Dry treats, up to 5 g at 4 m/s, leave a launcher through this visible outlet piece. The frame around it is split on the vertical middle plane, and that split must not show. Datum: the barrel's axis, rising forward at 30 degrees; s runs backward along it from the housing's vertical inner face; mm.

- Housing opening: 25.4 wide, 29.3 high.
- Frame seat: radius 14.25 up to s = 23.7, then a groove of radius 15.8 from s = 24 to 27. The halves close around the piece.
- Behind s = 27.3 the barrel has radius 12. Treats must not catch at the joint.
- Above the axis the frame itself forms the roof from s = 5.7 back. Its front edge is vertical, with a lower corner radius of about 8; its lower edge falls to 0.9 below the axis at s = 32.
- Indoors, wiped clean; 50,000 a year.

A ring in one piece hides the frame's split where people look. Behind the ring only a trough is needed, since the frame forms the roof. Loads are slight, so ABS moulding serves.

The front is cut vertical, 0.8 mm behind the housing's wall, and the closed ring is 4 mm deep. The window behind it follows the frame's roof.

The bore starts at radius 12.2, 0.2 mm outside the barrel's, so treats pass a step away from them and not an edge. It widens forward by 0.75 degrees while the outside narrows by the same, so one mould half, drawn off forward, can form both.

A collar of radius 15.7 at the rear drops into the frame's groove and stops the piece from sliding out. The collar has a flat 0.5 mm deep at its lowest point. The gate sits there, and its trimmed scar stays clear of the groove.

CAD program (CadQuery, mm):

```python
"""Barrel mouth. A ring and a trough; its z runs backward along the barrel from the outlet, as s does, and its y points down, square to the barrel."""

import math
import cadquery as cq

GATE_SCAR = 0.5  # the most that a trimmed gate stands proud
OUTLET_Y = -60
ELEVATION = 30
BORE_R = 12
MOUTH_R, MOUTH_FRONT, MOUTH_RING, MOUTH_END, MOUTH_COLLAR_R, MOUTH_COLLAR_AT = 14.2, -59.2, 4, 27, 15.7, 24
MOUTH_BORE_R = BORE_R + 0.2  # the treats step down into it
SIN, COS = math.sin(math.radians(ELEVATION)), math.cos(math.radians(ELEVATION))
MOUTH_SIDE = cq.Plane(origin=(0, 0, 0), xDir=(0, 0, 1), normal=(1, 0, 0))


def lean(height, draft):
    return abs(height) * math.tan(math.radians(draft))


def mouth_window():
    """The mouth's upper half behind its front ring, which the frame fills."""
    edge = (MOUTH_FRONT + MOUTH_RING - OUTLET_Y) / COS
    return (
        cq.Workplane(MOUTH_SIDE)
        .polyline([(edge, 0), (MOUTH_END + 5, -1), (MOUTH_END + 5, 20), (edge - 20 * SIN / COS, 20)])
        .close()
        .extrude(20, both=True)
        .edges(cq.selectors.NearestToPointSelector((0, 0, edge)))
        .fillet(8)
    )


front = (MOUTH_FRONT - OUTLET_Y) / COS
flat = MOUTH_COLLAR_R - GATE_SCAR  # a flat on the collar, for the gate's scar
envelope = (
    cq.Workplane("YZ")
    .polyline([(-20, front - 20 * SIN / COS), (flat, front + flat * SIN / COS), (flat, MOUTH_END + 5), (-20, MOUTH_END + 5)])
    .close()
    .extrude(20, both=True)
)

mouth = (
    cq.Workplane("XZ")
    .polyline([(MOUTH_BORE_R, MOUTH_END), (MOUTH_BORE_R + lean(MOUTH_END + 10, 0.75), -10), (MOUTH_R - lean(MOUTH_COLLAR_AT + 10, 0.75), -10),
               (MOUTH_R, MOUTH_COLLAR_AT), (MOUTH_COLLAR_R - 0.05, MOUTH_COLLAR_AT + 0.1), (MOUTH_COLLAR_R, MOUTH_END)])
    .close()
    .revolve(360, (0, 0, 0), (0, 1, 0))
    .intersect(envelope)
    .cut(mouth_window())
)

result = mouth
```
